Needed: the rear cover of a lift carriage on a laboratory machine. It also guides a hand-set depth stop. Datum in mm, lift raised: x from the centre plane, y backward, z up from the bench.
- It closes a front hood at y = 248: open foot at z = 200, 172 wide up to z = 410, then narrowing to 112 near the top at z = 620.
- M4 screws fix it to the carriage's rear face, y = 240, at x = ±27, z = 372.
- 4.2 tapping screws fix it to the hood at y = 222, x = ±27, z = 560. Screw heads are 8 across.
- A fixed column reaches back to y = 258 and enters from below as the lift descends by 150 mm. Measured on the raised cover, its top comes up to z = 358.
- The stop, a 2 mm plate 24 wide, slides on the inner face at x = 0. Its M5 clamping screw moves from z = 373 to 253; a 5 mm wide tab 16 above the screw points out the setting.
- Total depth to y = 275 at most, tab included.
- 2,000 a year.

The column comes up inside to y = 258, and the stop with its nut needs room behind it. The inner face therefore lies at y = 268, and a 3 mm wall puts the outside at 271. The edges slope in by 18 mm toward the back, which also gives ample draft. PC-ABS is moulded to this shape.

The fixing faces lie 31 and 49 mm below the outer surface. Four wells reach down to them, 15 mm across outside and 10.5 mm inside at the mouth, each with a 3 mm floor under the screw head. Long standard screws are not needed, and pins in the cavity form the wells without slides.

One slot serves both the clamping screw and the tab. It is 5.6 mm wide and runs from z = 250.5 to 389. Its lower end stops the screw, and so gives the end of the 120 mm range.

CAD program (CadQuery, mm):

```python
"""Hood back."""

from math import radians, tan
import cadquery as cq

DECK = 28
WALL = 3
CORNER_R, ROOT_R, SHUT_OFF = WALL / 2, WALL / 4, 3  # mouldings: radii between walls and at ribs and bosses, and the lean where steel shuts on steel
STROKE = 150
ROD_Y = 221
CARRIAGE_R = 19
HOOD_SCREW_X = 27
BACK_SCREW_Z, CAP_SCREW_Z, CAP_JOINT_Y = 372, 560, 222
COLUMN_H = 180
COLUMN_TOP = DECK + COLUMN_H
DEPTH_Z = COLUMN_TOP + STROKE + 1
DEPTH_RANGE = 120
DEPTH_H = 30
DEPTH_SCREW = 14
DEPTH_TAB_W = 5
HOOD_LOW, HOOD_TOP, HOOD_HALF, HOOD_SEAM, HOOD_BACK = 200, 620, 86, 248, 271


def rod(d, length, x, z, draft):
    """A round boss or hole, d across at the back of the hood and narrowing by the draft."""
    return cq.Workplane(obj=cq.Solid.makeCone(
        d / 2, d / 2 - length * tan(radians(draft)), length, cq.Vector(x, HOOD_BACK, z), cq.Vector(0, -1, 0)))


def hood_outline(y, inset):
    half, top = HOOD_HALF - inset, HOOD_TOP - inset
    low = HOOD_LOW + (y - HOOD_SEAM) * tan(radians(SHUT_OFF))
    wire = (
        cq.Workplane("XZ", origin=(0, y, 0))
        .moveTo(half, low)
        .lineTo(half, 410)
        .threePointArc((half - 8.4, 519.5), (half - 30, top - 5))
        .threePointArc((0, top), (30 - half, top - 5))
        .threePointArc((8.4 - half, 519.5), (-half, 410))
        .lineTo(-half, low)
        .close()
        .val()
    )
    return wire.fillet2D(10, [v for v in wire.Vertices() if v.Center().z > 500])


BACK_WELLS = [(x, y, z) for y, z in ((ROD_Y + CARRIAGE_R, BACK_SCREW_Z), (CAP_JOINT_Y, CAP_SCREW_Z))
              for x in (-HOOD_SCREW_X, HOOD_SCREW_X)]


def back_body(inset):
    sections = [hood_outline(y, i) for y, i in (
        (HOOD_SEAM, inset),
        (HOOD_SEAM + 2.5 - inset / 2, inset + 0.05),
        (HOOD_BACK - inset, 18 + inset / 2),
    )]
    body = cq.Workplane(obj=cq.Solid.makeLoft(sections, True).clean())
    if inset:
        body = body.edges().filter(
            lambda e: abs(e.startPoint().y - e.endPoint().y) < 0.01
            and e.Center().y > HOOD_SEAM + 0.5
            and e.Center().z > HOOD_LOW + 10
        ).fillet(CORNER_R)
    return body


result = back_body(0).cut(back_body(WALL))

for x, y, z in BACK_WELLS:
    result = result.union(rod(15, HOOD_BACK - y, x, z, 1))

# the roots of the bosses, on the inside of the back wall
result = result.edges("%CIRCLE").filter(
    lambda e: e.radius() < 7.5 and abs(e.Center().y - (HOOD_BACK - WALL)) < 0.01
).fillet(ROOT_R)

for x, y, z in BACK_WELLS:
    result = result.cut(rod(10.5, HOOD_BACK - y - WALL, x, z, 1))
    result = result.cut(cq.Workplane("XZ", origin=(x, y, z)).circle(4.5 / 2).extrude(-WALL))

low = DEPTH_SCREW - DEPTH_RANGE - 2.5
result = result.cut(
    cq.Workplane("XZ", origin=(0, HOOD_BACK, DEPTH_Z))
    .center(0, (DEPTH_H + low) / 2)
    .rect(DEPTH_TAB_W + 0.6, DEPTH_H - low)
    .extrude(WALL)
)
```
